A wafer robot's mast and arm stand on this hollow shaft, which a direct-drive motor turns endlessly. Distances run down from the face under the mast.

- Mast: tube of 88.9 mm, with a foot flange of 108 mm and a 76 mm bore to centre it.
- Two bearings 60 × 78 × 10 mm, at 9 to 19 and 39 to 49 mm. The fixed housing round them is 92 mm across and ends level with the upper one's top.
- Rotor hub: bore 60 mm, at 49 to 86 mm, with a keyway for a 4 × 4 × 20 mm key.
- Lock nut M60 × 2 at 86 to 97 mm. Encoder hub and slip ring, both of 55 mm bore, at 97 to 126 mm.
- Inside, a separate 35 mm shaft turns. A 5 mm wire tube, centred 22 mm off the axis, turns with the mast.
- Peak torque 12 N m; tilting moment at most 30 N m (4.4 kg, all taken at 700 mm).
- Class 1 air. 300 a year.

What must pass through and over this shaft sets its size, not strength: as a 60 × 46 mm tube it sees 30 N m / 13,900 mm³ = 2 MPa in bending.

The bore is 46 mm. A 5 mm tube against its plain wall would clear the inner shaft by 0.5 mm. A groove 1.5 mm deep lets it lie further out, 2 mm clear.

Both bearings share one 60 mm diameter, so their seats are ground in one pass and stay in line. A 65.4 mm shoulder touches only the inner ring and lifts the flange 2 mm off the fixed housing. Below the nut's thread the shaft drops to 54.96 mm for encoder hub and slip ring.

The 108 mm flange is 7 mm thick, with a 75.96 mm pilot and six M4 threads on a 99 mm circle, outside the mast tube.

303 stainless turns well and needs no coating on ground seats. Nothing is welded to it.

The model, in OpenSCAD:

```openscad
// Outer shaft. Its lower end lies on z = 0 and z points up, so the face under the mast is at z = 126.
// The constants that end in _Z or _ZS are heights above the robot's foot, with the lift down.

$fn = 180;

SLIP = 0.04;
BOND = 0.05;  // room for adhesive
LEAD_IN = 0.4;
MAST_BEARING = [60, 78, 10];
MAST_BEARING_ZS = [221, 251];
TURN_HUB_Z = 184;
TURN_NUT = [60, 80, 11];
TURN_KEY = [4, 20, 2.5];
TURN_KEY_Z = 201;
TURN_DISC_SEAT = 55;
OUTER_SHAFT_Z = 144;
OUTER_SHAFT_BORE = 46;
CONDUIT_D = 5;
MAST_Z = 270;
MAST_FLANGE_D = 108;
SHAFT_FLANGE_T = 7;
MAST_PILOT = 76;
MAST_SCREWS = bolt_circle(99, 6, 30);
SPOKE_R = 22;
SPOKE_ANGLE = 325;
eps = 0.01;

function bolt_circle(diameter, count, start = 0) =
    [for (k = [0 : count - 1])
        let (a = start + k * 360 / count)
        diameter / 2 * [cos(a), sin(a)]];

// Plain holes, and tapped ones at their major diameter.
module drill(places, z, diameter, depth) {
    for (p = places)
        translate([p.x, p.y, z - depth - eps])
            cylinder(d = diameter, h = depth + 2 * eps);
}

module keyseat(diameter, z, key) {
    width = key[0];
    length = key[1];
    depth = key[2];
    translate([diameter / 2 - depth, 0, z])
        rotate([90, 0, 90])
            linear_extrude(2 * depth)
                hull()
                    for (side = [-1, 1])
                        translate([0, side * (length - width) / 2])
                            circle(d = width);
}

function flank(start, rows) =
    [for (i = [0 : len(rows) - 1])
        for (z = [i == 0 ? start : rows[i - 1][1], rows[i][1]])
            [rows[i][0] / 2, z - start]];

// Half section of a turned piece, from start upward in steps of [diameter, up to],
// with its corners chamfered. Heights count from start.
function stepped(start, outside, inside, edge = LEAD_IN) =
    let (
        outer = flank(start, outside),
        inner = flank(start, inside),
        ring = concat(outer, [for (i = [len(inner) - 1 : -1 : 0]) inner[i]]),
        n = len(ring)
    )
    [for (i = [0 : n - 1])
        let (
            here = ring[i],
            a = here - ring[(i + n - 1) % n],
            b = ring[(i + 1) % n] - here,
            broken = cross(a, b) > 0 && min(norm(a), norm(b)) > 2.4 * edge
        )
        each broken
            ? [here - a / norm(a) * edge, here + b / norm(b) * edge]
            : [here]];

module turn(start, outside, inside) {
    rotate_extrude()
        polygon(stepped(start, outside, inside));
}

// The widest shoulder that touches only a bearing's inner ring.
function inner_land(bearing) =
    round(10 * (bearing[0] + 0.3 * (bearing[1] - bearing[0]))) / 10;

// The conduit groove's width, and how far it reaches from the outer shaft's axis.
breadth = CONDUIT_D + BOND;
reach = SPOKE_R + breadth / 2;

bore = MAST_BEARING[0];
width = MAST_BEARING[2];
nut_z = TURN_HUB_Z - TURN_NUT[2];
flange_z = MAST_Z - SHAFT_FLANGE_T;

difference() {
    turn(OUTER_SHAFT_Z,
         [[TURN_DISC_SEAT - SLIP, nut_z],
          [bore, MAST_BEARING_ZS[1] + width],
          [inner_land(MAST_BEARING), flange_z],
          [MAST_FLANGE_D, MAST_Z],
          [MAST_PILOT - SLIP, MAST_Z + 3]],
         [[OUTER_SHAFT_BORE, MAST_Z],
          [MAST_PILOT - 12, MAST_Z + 3]]);

    keyseat(bore, TURN_KEY_Z - OUTER_SHAFT_Z, TURN_KEY);

    rotate([0, 0, SPOKE_ANGLE])
        translate([0, -breadth / 2, -eps])
            cube([reach, breadth, MAST_Z - OUTER_SHAFT_Z + 2 * eps]);

    drill(MAST_SCREWS, MAST_Z - OUTER_SHAFT_Z, 4, SHAFT_FLANGE_T);
}
```
